A freezer's evaporator has two refrigerant paths, a 1.1 m hairpin and a 2.4 m loop that also cools a freezing shelf, and this part feeds both and gathers them again. From the centre of the upright plane where they enter, four 12 mm tubes lie 30 mm to front (hairpin) and rear (loop) and 18 mm up (outlets) and down (inlets), ending 8 mm past the plane; from the rear come an 8 mm suction pipe at the upper level and an 8 mm hot-gas pipe at the lower, both 13 mm past the plane, and a 2.5 mm capillary, lower, 21 mm past it, all ending 37 mm behind the centre. The chamber's side wall is 30 mm past the plane, the working pressure is 25 bar with three times that to be survived, the chamber runs at -30 °C, and 400 are needed a year.

Seven pipes meet here, so the passages are drilled into one solid block, 26 x 90 x 56 mm, from two faces only. Brass drills cleanly and can be brazed to copper. The block ends 4 mm short of the chamber's wall.

At the upper level a 6 mm gallery joins both outlets to the suction pipe. At the lower level another 6 mm gallery links the hot gas and the capillary to both inlets.

The hairpin is less than half as long as the loop and would take most of the refrigerant, leaving the shelf short. Its inlet therefore passes a 3 mm throat, while the loop's has a full 8 mm passage.

Every pipe has a socket 0.1 mm larger than itself for the braze. Behind the 8 mm passages 3 mm of brass remains. As a clamped disc at 75 bar it sees 0.75 x 7.5 x 4² / 3² = 10 MPa.

The part in FreeCAD (millimetres):

```python
"""Manifold. Feeds the shelf's loop and, through a throat, the hairpin from the capillary or the hot gas pipe, and gathers them into the suction pipe.

The origin is the block's centre, 13 mm past the plane where the four tubes enter; x runs on toward the chamber's side wall, y to the rear and z up."""

import FreeCAD as App
import Part
from FreeCAD import Vector

X = Vector(1, 0, 0)
Y = Vector(0, 1, 0)
COIL_Y = 470
COIL_TUBE = 12
COIL_GAP = 36
HAIRPINS = (COIL_Y - 30, COIL_Y + 30)
SUCTION = 8
CAPILLARY = 2.5
SOCKET = 8
FEED_IN = 8
THROAT = 3


def holes(shape, d, depth, places, way):
    """Cuts a hole at each place, running that way into the shape."""
    for place in places:
        shape = shape.cut(Part.makeCylinder(d / 2, depth, place, way))
    return shape


manifold = Part.makeBox(26, 90, 56, Vector(-13, -45, -28))
for z, gallery in ((COIL_GAP / 2, 75), (-COIL_GAP / 2, 78)):
    legs = [Vector(-13, y - COIL_Y, z) for y in HAIRPINS]
    outlet = Vector(0, 45, z)
    manifold = holes(manifold, COIL_TUBE + 0.1, SOCKET, legs, X)
    manifold = holes(manifold, 8, 23, legs[1:] if z < 0 else legs, X)
    manifold = holes(manifold, SUCTION + 0.1, SOCKET, [outlet], -Y)
    manifold = holes(manifold, 6, gallery, [outlet], -Y)
manifold = holes(manifold, THROAT, 12, legs[:1], X)
manifold = holes(manifold, CAPILLARY + 0.1, 14, [Vector(FEED_IN, 45, -COIL_GAP / 2)], -Y)

result = manifold.removeSplitter()
Part.show(result)
```
